Each slide of a 1 U rack shelf is fixed to a front post of the cabinet by a bracket. Widths are from the cabinet's centreline, lengths from the bracket's front face, heights from the middle of the unit.

- The slide's flat back stands 223.05 mm out. Two M5 screws come through it at 25 and 75 mm, at mid-height.
- The post's opening edge is at 225 mm, so whatever passes between must be thinner than 1.9 mm.
- The bracket is screwed to the post's front with M6 screws at 232.55 mm, 15.875 mm above and below the middle. Post errors must be taken up.
- Overall width of the rack front: 241.3 mm a side. Height: under 44.45 mm.
- Load: 400 N downward from the slide.
- The same piece should fit left and right. 20,000 a year.

A plain angle does this job. I make it from 1.52 mm DC01 in a progressive die and zinc plate it. The sheet leaves 0.43 mm to the post's edge. Only the bend, with its inside radius of 0.8 mm, touches an edge that is cut square: it holds the ear 0.09 mm off the post there, which does no harm.

The long leg is 81 mm, enough to carry both slide screws in 5.5 mm holes. The ear is 18.25 mm wide and ends at the rack's 241.3 mm. At 43.6 mm high the bracket leaves 0.4 mm free above and below within its unit.

The ear's holes are slots, 6.6 mm high and 9 mm wide, so an M6 screw can shift 1.5 mm either way across the rack.

If the post gave no help against tilting, the screw at 25 mm would take 400 × 75 / 50 = 600 N, which is little for an M5. Everything is symmetric about mid-height, so the piece turned over fits the other side. The free corners are rounded by 2 mm.

CAD program (CadQuery, mm):

```python
"""Front bracket.

x runs back from the front face and y is the height from the middle of the unit.
z = 0 is the slide's back, 223.05 mm from the cabinet's centreline; +z points to the centreline.
"""

from math import radians, sin
import cadquery as cq

RACK_WIDTH = 482.6
RACK_COLUMNS = 465.1
RACK_HOLE_PITCH = 31.75
EAR_H = 43.6
EAR_HOLE, EAR_SLOT = 6.6, 9
TRAY_W = 422
SIDE_PLAY = 0.5  # between the shelf's tray and each slide
RAIL_T = 1.52
RAIL_R = 1.25
BALL = 3  # in the slide, whose thickness follows from it
RACE_R = BALL / 2 + 0.03
RACE_ANGLE = 20
MIDDLE_Z = 1.5
FRONT_HOLES = (25, 75)
SCREW_HOLE = 5.5
BRACKET_T, BRACKET_R = 1.52, 0.8
FRONT_L = 81
CORNER_R = 2
RACE_SIN = sin(radians(RACE_ANGLE))
RAIL_BEND = RAIL_R + RAIL_T
OUTER_ROW_Z = MIDDLE_Z + RAIL_BEND + (RACE_R + RAIL_BEND) * RACE_SIN
INNER_ROW_Z = OUTER_ROW_Z + (2 * RACE_R + RAIL_T) * RACE_SIN
SLIDE_T = INNER_ROW_Z + RAIL_BEND + (RACE_R + RAIL_BEND) * RACE_SIN
WEB_X = TRAY_W / 2 + SIDE_PLAY + SLIDE_T
EAR_L = RACK_WIDTH / 2 - WEB_X
EAR_HOLE_Z = WEB_X - RACK_COLUMNS / 2
BRACKET_BEND = BRACKET_R + BRACKET_T
BOTH = (1, -1)


def ear_holes():
    return [(side * RACK_HOLE_PITCH / 2, EAR_HOLE_Z) for side in BOTH]  # rack 19


bracket = (
    cq.Workplane("XZ")
    .polyline([
        (0, 0),
        (FRONT_L, 0),
        (FRONT_L, -BRACKET_T),
        (BRACKET_T, -BRACKET_T),
        (BRACKET_T, -EAR_L),
        (0, -EAR_L),
    ])
    .close()
    .extrude(EAR_H / 2, both=True)
)
# the bend, inside and outside
bracket = bracket.edges(cq.selectors.NearestToPointSelector((BRACKET_T, 0, -BRACKET_T))).fillet(BRACKET_R)
bracket = bracket.faces("<X").edges(">Z").fillet(BRACKET_BEND)

bracket = bracket.edges("(|X and <Z) or (|Z and >X)").fillet(CORNER_R)
bracket = (
    bracket.faces(">Z")
    .workplane(origin=(0, 0, 0))
    .pushPoints([(x, 0) for x in FRONT_HOLES])
    .hole(SCREW_HOLE)
)
slots = (
    cq.Workplane("YZ")
    .pushPoints(ear_holes())
    .slot2D(EAR_SLOT, EAR_HOLE, 90)
    .extrude(BRACKET_T)
)

result = bracket.cut(slots)
```
